Please design the member that holds up the rim of a stretcher's deck near each corner. Two aluminium frame members end there, 30 mm wide and 330 mm apart between centres, with their end faces in one plane. That plane is the datum. Your part is welded across both end faces and reaches to their outer edges, 360 mm in all. The members are 40 and 60 mm deep, with their tops level.

A 1 mm deck board lies on those tops and must rest on your part too. A thin plastic shell outside leaves 21.5 mm from the datum, down to 30 mm below the board. The worst load is a 181 kg patient, the most that the stretcher takes on its wheels, sitting on the rim midway: 1,780 N down. The craft flies, so grams count. It may get wet. We need 200 a year.

The load is a simple beam case. Between the members 300 mm are free, so 1,780 N in the middle bends the rail with at most 133.5 N m.

I take box section, 20 mm wide, 30 mm deep and 1.5 mm thick, in 6061-T6, which welds to the frame. With its rounded corners its section modulus is 1,057 mm3, so it sees 126 MPa at mid-span, where no weld has softened it and it yields at about 240 MPa. It sags about 0.9 mm. Under a person I want a factor of 1.5 against yield, so at most 160 MPa. A square section, only 20 mm deep, would see 229 MPa, 43% too much. The rail, 30 mm deep, still clears the shell. A solid bar of that size would weigh more than four times as much.

The 20 mm width leaves 1.5 mm to the shell, and the flat top gives the thin board a seat 14 mm wide.

The piece is a plain sawn length of 360 mm, without holes. Its ends finish flush with the outer edges of the two members, so each end face is covered over its full width and can be welded along both sides.

The model, in OpenSCAD:

```openscad
// Edge rail.

$fn = 96;

TUBE_R = 3;  // corner of all box sections
REST_X = 445;
// width, height, wall
END_MEMBER = [30, 60, 2];
CROSS_MEMBER = [30, 40, 1.5];
END_X = 775;
EDGE_RAIL = [20, 30, 1.5];  // deep enough for a person who sits on the rim
EDGE_SPAN = [REST_X - CROSS_MEMBER[0] / 2, END_X + END_MEMBER[0] / 2];

module rounded_rectangle(width, height, r) {
    offset(r = r)
        square([width - 2 * r, height - 2 * r], center = true);
}

module box_section(width, height, wall) {
    difference() {
        rounded_rectangle(width, height, TUBE_R);
        rounded_rectangle(width - 2 * wall, height - 2 * wall, TUBE_R - wall);
    }
}

// A box section along X, centred on the origin.
module box_tube(section, length) {
    rotate([90, 0, 90])
        linear_extrude(height = length, center = true)
            box_section(section[0], section[1], section[2]);
}

box_tube(EDGE_RAIL, EDGE_SPAN[1] - EDGE_SPAN[0]);
```
